The knee of a child's leg orthosis turns on two ball bearings, 15 × 35 × 11, and this piece holds their outer rings on the outer side of the thigh bar. The bar is 12 mm thick, with a 40.2 mm hole on the knee axis and four M4 threads on a 49 mm circle, at 45° to the leg; the child's 600 N acts 68 mm inboard of the bar's inner face, and with the knee drive it loads a bearing with up to 2.8 kN. An angle sensor with two M3 screws, 46 mm apart, closes the outer end; from the bar's inner face there is room for 55 mm of length, and for 64 mm of diameter beside the drive. Six hundred are needed yearly, for dry rooms.

The load lies inboard, so the bearings should start as far inboard as possible and stand well apart. A 40 mm spigot enters the bar's hole and carries the first bearing inside the bar's own thickness. The second sits at the far end of a 51 mm length, which puts their centres 40 mm apart.

I turn it from 6061-T6 bar and anodise it. Aluminium keeps the moving leg light, and the round form suits the lathe.

The bearing seats are 0.016 mm under size for a light press fit. They must be masked for anodising: a 10 µm coat would narrow them by about 0.01 mm more, and the tighter fit would take up the bearings' play. A rib 29 mm long and 32 mm in bore stays between them and locates both outer rings.

Outside the bar the body is 58 mm across. Four 4.5 mm holes run 39 mm through it, so long M4 screws draw its shoulder against the bar. Two blind M3 threads in the outer face take the sensor, turned 45° from the long screws to keep clear of them.

The part in build123d (millimetres):

```python
"""Knee housing."""

import math
from collections import namedtuple
from build123d import *

Z = Vector(0, 0, 1)
PITCH = {3: 0.5, 4: 0.7, 5: 0.8, 6: 1.0, 8: 1.25, 10: 1.5, 12: 1.75}
CLEAR = {3: 3.4, 4: 4.5, 5: 5.5, 6: 6.6, 8: 9, 10: 11}
Drilled = namedtuple("Drilled", "at along d depth kind", defaults=["drill"])  # kind: drill, ream, tap or blind tap


def polar(r, angle):
    return r * math.cos(math.radians(angle)), r * math.sin(math.radians(angle))


def circle_of(diameter, count, first=0):
    return [polar(diameter / 2, first + 360 * k / count) for k in range(count)]


SENSOR_SCREWS = circle_of(46, 2)
BEARING_GRIP = 0.016
BAR_T = 12
KNEE_BEARING = (15, 35, 11)
KNEE_HOUSING_L, KNEE_SPIGOT, KNEE_RING, KNEE_SCREWS = 51, 40, 58, circle_of(49, 4, 45)


def outline(corners):
    """A flat outline through corners (x, y) or (x, y, radius)."""
    with BuildSketch() as shape:
        Polygon(*[c[:2] for c in corners], align=None)
        for x, y, r in (c for c in corners if len(c) == 3):
            fillet(shape.vertices().sort_by_distance((x, y, 0))[0], r)
    face = shape.sketch.face()
    return face if face.normal_at().Z > 0 else -face


def turn(profile):
    """Revolves a profile of (radius, z) about z."""
    revolve(Plane.XZ * outline(profile), Axis.Z)


def rod(d, start, way, length, mode=Mode.ADD):
    with Locations(Plane(origin=start, z_dir=way)):
        Cylinder(d / 2, length, align=(Align.CENTER, Align.CENTER, Align.MIN), mode=mode)


def drill(holes):
    """Cuts a list of holes. Threads are drawn at their major diameter; a blind one has its pilot and drill point below it."""
    for hole in holes:
        at, along = Vector(hole.at), Vector(hole.along).normalized()
        rod(hole.d, at - along * 2, along, hole.depth + 2 + (hole.kind != "blind tap"), Mode.SUBTRACT)
        if hole.kind == "blind tap":
            core, deep = hole.d - PITCH[hole.d], hole.depth + 3 * PITCH[hole.d]
            rod(core, at, along, deep, Mode.SUBTRACT)
            with Locations(Plane(origin=at + along * deep, z_dir=along)):
                Cone(core / 2, 0, 0.15 * 2 * core, align=(Align.CENTER, Align.CENTER, Align.MIN), mode=Mode.SUBTRACT)


def seats(bearing, length):
    """The bore of a housing for two bearings, from its outer end back to z = 0; a rib between them locates the outer rings."""
    r, w = (bearing[1] - BEARING_GRIP) / 2, bearing[2]
    return [(r + 0.5, length), (r, length - 0.5), (r, length - w), (r - 1.5, length - w), (r - 1.5, w), (r, w), (r, 0.5), (r + 0.5, 0)]


KNEE_HOUSING = [(KNEE_SPIGOT / 2 - 0.5, 0), (KNEE_SPIGOT / 2, 0.5), (KNEE_SPIGOT / 2, BAR_T), (KNEE_RING / 2, BAR_T), (KNEE_RING / 2, KNEE_HOUSING_L - 0.5),
                (KNEE_RING / 2 - 0.5, KNEE_HOUSING_L), *seats(KNEE_BEARING, KNEE_HOUSING_L)]
KNEE_HOUSING_HOLES = [Drilled((x, y, KNEE_HOUSING_L), -Z, CLEAR[4], KNEE_HOUSING_L - BAR_T) for x, y in KNEE_SCREWS] + [
    Drilled((x, y, KNEE_HOUSING_L), -Z, 3, 7, "blind tap") for x, y in SENSOR_SCREWS]
profile = KNEE_HOUSING
holes = KNEE_HOUSING_HOLES

with BuildPart() as part:
    turn(profile)
    drill(holes)

result = part.part
```
